To hold a carbon propeller on a drone's motor, we need a part that spreads the pressure of four M3 × 16 button head screws over the hub, which is 31 mm across and 9 mm thick. The screws stand on a 20 mm circle round the rotor's axis, at 45° to the blades' line when fitted, and enter threads that run 5.8 mm deep, right through the motor's top, directly under the hub and 0.7 mm above the motor's fixed bearing tube. It turns at up to 3,700 rpm outdoors with 67 N of thrust, proof loaded to 134 N, and 2.3 N·m of torque, and 1,200 are used a year.

Screw heads alone would dig into the carbon, so a round plate goes between. A turned disc is concentric by nature, which matters at 3,700 rpm, and bar work suits 1,200 a year. Aluminium keeps the spinning mass low.

The screws settle the thickness. Under 16 − 9 − 5.8 = 1.2 mm their tips would come out below the threads, and under 1.2 − 0.7 = 0.5 mm they would run into the fixed bearing tube before they clamp. At 2 mm they engage 5 mm of thread and keep 0.8 mm in hand.

The disc is 28 mm across, inside the 31 mm hub. The heads reach 12.9 mm from the axis and so lie on the flat, inside a 0.6 mm chamfer on the upper edge. Four 3.4 mm holes clear the screws, and there's a 4 mm hole in the middle. The proof load is only 134 / 4 = 34 N a screw.

CAD program (OpenSCAD, mm):

```openscad
// Propeller clamp.

$fn = 96;

M3_CLEAR = 3.4;
PROP_PCD = 20;
CLAMP_D = 28;
CLAMP_T = 2;
CLAMP_EDGE = 0.6;
CLAMP_BORE = 4;
eps = 0.01;

module hole(d) {
    translate([0, 0, -eps])
        cylinder(d = d, h = CLAMP_T + 2 * eps);
}

module prop_screws() {
    for (k = [0 : 3])
        rotate([0, 0, 45 + 90 * k])
            translate([PROP_PCD / 2, 0, 0])
                children();
}

module clamp() {
    difference() {
        rotate_extrude()
            polygon([
                [0, 0],
                [CLAMP_D / 2, 0],
                [CLAMP_D / 2, CLAMP_T - CLAMP_EDGE],
                [CLAMP_D / 2 - CLAMP_EDGE, CLAMP_T],
                [0, CLAMP_T]
            ]);
        hole(CLAMP_BORE);
        prop_screws()
            hole(M3_CLEAR);
    }
}

clamp();
```
